- Side guard beside a small lift: stops fingers reaching its nut arm through the housing's open side.
- Datum: housing's middle, x = 0; its front, y = 0; its underside, z = 0.
- Right rear post: inner face x = 44.5, y = 119 to 139, slot for M4 nuts at y = 129.
- Back plate: inner face y = 139.
- Moving parts: nut arm up to x = 40, from y = 103 to 126; rail carriages up to x = 38 behind it. The arm travels between z = 13 and 99.
- Bottom plate up to z = 10.
- A front guard lies at y = 99 to 101, with a gap beside it for the lift's web.
- Nothing but a hand's touch loads it. Damp, salty air.
- Make 15 a year.

Only 4.5 mm is free between the post and the moving arm, and the guard and its screws have to share it. A flat 2 mm sheet of 5052 takes the least and still resists a hand. It leaves 2.5 mm to the arm.

The screws are set at y = 129, behind the arm, where the carriages stand 2 mm further in. M4 button heads, 2.2 mm high, then pass them with 2.3 mm to spare; cap heads of 4 mm would leave half a millimetre.

The plate is 37 mm wide, from the front guard's rear face at y = 101 to 1 mm short of the back plate. It is 100 mm high, from z = 11 to 111, so it covers the whole travel with some overlap at the top. It is laser-cut, needs no bend, and is tumbled so that its edges don't cut.

The part in OpenSCAD (millimetres):

```openscad
// Arm shield. It is screwed to the right rear post; its x is the housing's y, its y the height over the floor, which is 159 more than the housing's z, and its z = 0 the face toward the arm, at the housing's x = 42.5.

$fn = 96;

CLEAR_4 = 4.5;
POST = 20;
MODULE_D = 145;
FACE_T = 6;
BACK_Y = MODULE_D - FACE_T;
MODULE_POST_Y = [FACE_T + POST / 2, BACK_Y - POST / 2];
SHIELD_T = 2;
SHIELD_Y = 101;
SHIELD_Z = [170, 270];
SHIELD_SCREW_Z = [195, 245];
CORNER_R = 1;

module shield() {
    linear_extrude(SHIELD_T)
        difference() {
            translate([SHIELD_Y, SHIELD_Z[0]])
                offset(r = CORNER_R) offset(delta = -CORNER_R)
                    square([BACK_Y - 1 - SHIELD_Y, SHIELD_Z[1] - SHIELD_Z[0]]);
            for (z = SHIELD_SCREW_Z)
                translate([MODULE_POST_Y[1], z])
                    circle(d = CLEAR_4);
        }
}

shield();
```
